On the left of a robot's wrist, one part must do two jobs: support the tilting fork from inside, and hold a small gear shaft on the same axis. All positions are from the wrist centre, outward.

- The wrist body's face is at 57 mm, with a 60 mm bore 28 deep and six M6 threads on a 74 circle. A 0.5 mm paper gasket lies between it and the part.
- The fork's bearing, 90 × 115 × 13, lies from 71 to 84 mm. A lip seal on 90 mm lies from 63 to 71.
- The gear shaft runs in two 20 × 52 × 15 bearings, at 39 to 54 and 69 to 84 mm. It goes in from outside with its 48.5 mm bevel gear already on.
- A fixed pin and other gears begin 90.5 mm out.

The fork can load its bearing with 4.1 kN: 710 N m of roll over 172 mm. The part stands still in the wrist body, in grease. 1,500 a year.

All the seats share one axis, so this is a turned piece in C45, with only the screw holes drilled afterwards.

Outside, a 59.98 mm spigot centres it in the wrist body. A 90.02 mm land carries the fork's bearing and its seal, and a 96 mm rim at 84 mm stops the inner ring. The piece ends at 89.5 mm, 1 mm short of the pin.

Inside, a 52 mm bore takes both shaft bearings. At its inner end a 2 mm lip stops them. The lip is 49.2 mm across, which lets the 48.5 mm gear through. By itself it would meet only the rounded corner of the bearing's outer ring: its own chamfer leaves a flat outside 50.2 mm, and the ring's corners, of at least 1.1 mm, end its flat face at 49.8. So the lip's face lies at 38 mm, 1 mm short of the bearing, and a 42 × 52 × 1 mm shim ring between them bears on both flats. The shaft's designer is asked to add this ring; it goes on after the inner bearing and before the gear, which is too large to pass it. The piece begins at 36 mm, 7 mm clear of the end of the wrist body's bore. A groove at 84.5 mm takes a circlip and leaves half a millimetre for a shim.

The six screws must sit between bore and land. Their heads are sunk 16.5 mm, clear of the gears. That leaves 2.5 mm of metal under the bearing's land beside each head, the thinnest wall in the part.

CAD program (CadQuery, mm):

```python
"""Carrier."""

import cadquery as cq

LEAD_IN = 0.5
GASKET = 0.5  # gasket paper between the carrier and the wrist body's face
SHIM = 0.5

BODY_SIDE = 57
FORK_LEFT = 90
CROSS_BEARINGS, CROSS_SEAT, CROSS_LIP, SUPPORT_Y = (39, 69), 52, 49.2, 71  # the small mitre passes the lip
LIP_RING = 1  # a 42 x 52 shim ring between lip and bearing, whose rounded corner would miss the lip's flat
CROSS_SHIM_Y = CROSS_BEARINGS[1] + 15
CROSS_CLIP = (55, CROSS_SHIM_Y + SHIM, 2.15)  # diameter, z, width

START = CROSS_BEARINGS[0] - LIP_RING - 2
LIP_END = CROSS_BEARINGS[0] - LIP_RING
SHOULDER = BODY_SIDE + GASKET
FLANGE = SUPPORT_Y + 13
END = FORK_LEFT - 0.5

# (diameter, z)
outside = [
    (59.98 - 2 * LEAD_IN, START),
    (59.98, START + LEAD_IN),
    (59.98, SHOULDER),
    (90.02 - 2 * LEAD_IN, SHOULDER),
    (90.02, SHOULDER + LEAD_IN),
    (90.02, FLANGE),
    (96 - 2 * LEAD_IN, FLANGE),
    (96, FLANGE + LEAD_IN),
    (96, END - LEAD_IN),
    (96 - 2 * LEAD_IN, END),
]
inside = [
    (CROSS_SEAT + 2 * LEAD_IN, END),
    (CROSS_SEAT, END - LEAD_IN),
    (CROSS_SEAT, LIP_END),
    (CROSS_LIP + 2 * LEAD_IN, LIP_END),
    (CROSS_LIP, LIP_END - LEAD_IN),
    (CROSS_LIP, START + LEAD_IN),
    (CROSS_LIP + 2 * LEAD_IN, START),
]

carrier = (
    cq.Workplane("XZ")
    .polyline([(d / 2, z) for d, z in outside + inside])
    .close()
    .revolve(360, (0, 0), (0, 1))
)

# The groove of the circlip
clip_d, clip_z, clip_width = CROSS_CLIP
carrier = carrier.cut(
    cq.Workplane("XY", origin=(0, 0, clip_z)).circle(clip_d / 2).extrude(clip_width)
)

# Counterbored holes for the M6 carrier screws
result = (
    carrier.faces(">Z")
    .workplane(origin=(0, 0, END))
    .polarArray(74 / 2, 30, 360, 6)
    .cboreHole(6.6, 11, 16.5)
)
```
